- Four curled fingers for a toy robot's hand. They close and open together and stay where a child leaves them.
- Datum: the knuckle axis, at the middle of the hand's width.
- Two knuckles of the hand face each other 21.9 mm apart. Each has a blind bore 3.2 mm wide and 1.9 mm deep on the axis. The hand is split, so it closes over the fingers from both sides.
- On each side a silicone washer, 4.5 x 7 x 1 mm, has to be squeezed to 0.78 mm against the knuckle. It must not fall off during assembly.
- Travel: 45° in all.
- The same piece serves left and right hands, turned round.
- A child's pull: 90 N, shared by both knuckles.
- 200,000 a year, in the brand's blue.

Four separate fingers would need four pivots for one motion, so I mould them as one block, 21.6 mm wide, with a groove between the middle two, which stand 0.6 mm proud of the outer ones. It is symmetrical about its middle, so one cavity shape fits both hands.

A pin of 3 mm stands at each end. Each takes 45 N about 1 mm from its thicker root: 45 N mm on 2.65 mm³ is roughly 17 MPa, which ABS carries.

Round each pin's root is a 4.7 mm pip, 0.62 mm high. The washer's 4.5 mm bore stretches onto it and stays put while the hand is closed. The pip is lower than the squeezed washer, so it never touches the knuckle.

The block would be several millimetres thick and would sink as it cools. A side core therefore hollows it from the palm, leaving about 2 mm at the ends, and 1.3 mm behind the washers, where the pins stand. Injection moulded in blue ABS, it parts at the middle of its width, so both pins lie along the draw.

The groove between the middle two fingers lies on the parting line. Cut all round, it would catch each mould half by 0.22 mm, which stiff ABS can't be counted on to spring over. A second side core, drawn away from the palm, therefore forms it, and it ends just before the fingers' surface turns toward the palm.

CAD program (CadQuery, mm):

```python
"""Fingers. Four curled fingers in one block, the middle two standing proud; the origin is the knuckle."""

import math
import cadquery as cq

Z = cq.Vector(0, 0, 1)
FRONT = -1
BACK = 1
DRAFT = 1  # degrees, on hub, washer recesses and pocket
HAND_WASHER = (4.5, 7, 1, 0.78)
WASHER_PIP = (HAND_WASHER[0] + 0.2, 0.62)  # diameter and height of the pips on which the knuckles' washers are stretched
FINGER_HUB_D = 7
FINGER_PIN_D = 3
FINGER_PLAY = 0.15
FINGERS = [(2.9, -0.6), (4.2, -2.8), (1.8, -5.8), (-7.5, -7.7), (-12.6, -6.1), (-14, -2.5), (-10.3, 1.2), (-2, 2.2)]
FINGERS_W = 21.6
FINGER_GROOVE = (0.5, 0.22, -3)  # half its width, its depth, and the z at which it ends, just before the fingers' surface turns toward the palm


def tan(degrees):
    return math.tan(math.radians(degrees))


def inset(outline, by):
    """The polygon with each side moved inward."""
    corners = [cq.Vector(*p) for p in outline]
    turn = math.copysign(1, sum(a.cross(b).z for a, b in zip(corners, corners[1:] + corners[:1])))
    moved = []
    for before, here, after in zip(corners[-1:] + corners[:-1], corners, corners[1:] + corners[:1]):
        a, b = Z.cross(here - before).normalized() * turn, Z.cross(after - here).normalized() * turn
        moved.append((here + (a + b) * (by / (1 + a.dot(b)))).toTuple()[:2])
    return moved


def tiers(levels, corner):
    """A solid through polygons, (y, outline) each, with straight sides between them and rounded corners."""
    wires = [cq.Wire.makePolygon([cq.Vector(x, y, z) for x, z in outline], close=True) for y, outline in levels]
    return cq.Solid.makeLoft([w.fillet2D(corner, w.Vertices()) for w in wires], True)


def turned(profile, start, side):
    """A closed profile of (radius, height) revolved about the y axis, its heights counted outward from start."""
    points = [(r, side * (start + h)) for r, h in profile]
    return cq.Workplane("XY").polyline(points).close().revolve(360, (0, 0, 0), (0, 1, 0))


def post(start, side, d, length, draft=0):
    """A round pin of diameter d at its start, widening by the draft."""
    return turned([(0, 0), (d / 2, 0), (d / 2 + length * tan(draft), length), (0, length)], start, side)


def lead_pin(start, side, d, length):
    """A pin with a chamfered end."""
    return turned([(0, 0), (d / 2, 0), (d / 2, length - 0.4), (d / 2 - 0.4, length), (0, length)], start, side)


def finger_pocket():
    """The fingers are hollow on the side of the palm."""
    floor, half = [(2.8, 40), (1.3, -4), (-7.3, -5.8), (-10.8, -4.7), (-12.2, 40)], FINGERS_W / 2 - 2.1
    bottom, top = -8, 41
    wide = half + (top - bottom) * tan(DRAFT)
    walls = (
        cq.Workplane("YZ")
        .polyline([(-half, bottom), (half, bottom), (wide, top), (-wide, top)])
        .close()
        .extrude(20, both=True)
    )
    return cq.Workplane("XZ").polyline(floor).close().extrude(12, both=True).intersect(walls)


def finger_groove():
    """Between the middle two fingers, on their backs only, so that its side core can be drawn away from the palm."""
    wide, deep, end = FINGER_GROOVE
    groove = cq.Workplane("XY", origin=(0, 0, -12)).box(40, 2 * wide, end + 12, centered=(True, True, False))
    for side in (FRONT, BACK):
        groove = groove.cut(tiers([(0, inset(FINGERS, deep)), (wide * side, FINGERS)], 1))
    return groove


half = FINGERS_W / 2
seat, pip, high = half + FINGER_PLAY - HAND_WASHER[3], WASHER_PIP[0] / 2, WASHER_PIP[1]
outer = FINGERS[:2] + inset(FINGERS, 0.6)[2:-1] + FINGERS[-1:]
fingers = cq.Workplane("XY")
for side in (FRONT, BACK):
    fingers = (
        fingers
        .union(tiers([(0, FINGERS), ((half / 2 - 0.6) * side, inset(FINGERS, 0.06)), (half / 2 * side, inset(FINGERS, 0.7))], 1))
        .union(tiers([(side, outer), ((half - 1) * side, inset(outer, 0.12)), (half * side, inset(outer, 0.8))], 1))
        .union(post(0, side, FINGER_HUB_D, seat, -DRAFT))
        .cut(post(seat, side, HAND_WASHER[1] + 0.3, 1, DRAFT))
        .union(turned([(0, 0), (pip, 0), (pip, high - 0.2), (pip - 0.2, high), (0, high)], seat, side))
        .union(lead_pin(seat, side, FINGER_PIN_D, half + 1.9 - seat))
    )

result = fingers.cut(finger_pocket()).cut(finger_groove())
```
